- Supports a thin step plate at a front corner of a tow tractor's bumper, where people stand.
- Datum: the point where the inner faces of the bumper's front and side tubes would meet. Distances run inward from the front tube (u) and the side tube (v).
- The tubes are steel, 50.8 mm high, with tops level with the step's underside. Their corner is rounded inside by 96 mm.
- A sensor plug of 15 mm diameter hangs through the step at u 124, v 69.
- The heads of two M5 screws, 8.5 mm across and 5 mm high, lie under the step at u 115, v 26 and at u 81, v 60.
- Load: 1,200 N down at u 63, v 118.
- Nothing may hang lower than the tubes.
- 240 a year.

The load sits out in the corner, so the shortest support is a bar set diagonally from tube to tube. I land it 163 mm along each tube. That is past the rounded corner, so both ends meet flat faces. It passes within 13 mm of the load. Its faces clear the plug by about 8 mm and the screw heads by about 6 mm.

Flat bar of 38.1 × 9.5 mm in S235, standing on edge, needs only two 45° saw cuts. It is 230.5 mm long on its centreline. If the ends gave no restraint, the bending would be 1,200 × 230.5 / 4 = 69 Nm. On 9.5 × 38.1² / 6 = 2,300 mm³ that is 30 MPa.

A lighter bar would do for strength, but this one has a broad edge for welding to the step. Its lower edge stays 12.7 mm above the bottom of the tubes.

The part in CadQuery (millimetres):

```python
"""Step rib, drawn about its own middle, which lies at u 81.5, v 81.5. Its length runs along Z, Y is up, and X points into the bumper's corner."""

import math
import cadquery as cq

STEP_RIB, STEP_RIB_RUN = (9.525, 38.1), 163  # thickness and height of the bar, and how far along each tube it lands
STEP_RIB_LENGTH = STEP_RIB_RUN / math.cos(math.radians(45))

thickness, height = STEP_RIB
long_end = (STEP_RIB_LENGTH + thickness) / 2
short_end = (STEP_RIB_LENGTH - thickness) / 2

# The bar seen from the side, with both ends mitred at 45 degrees
result = (
    cq.Workplane("XZ")
    .polyline([
        (-thickness / 2, -long_end),
        (thickness / 2, -short_end),
        (thickness / 2, short_end),
        (-thickness / 2, long_end),
    ])
    .close()
    .extrude(height / 2, both=True)
)
```
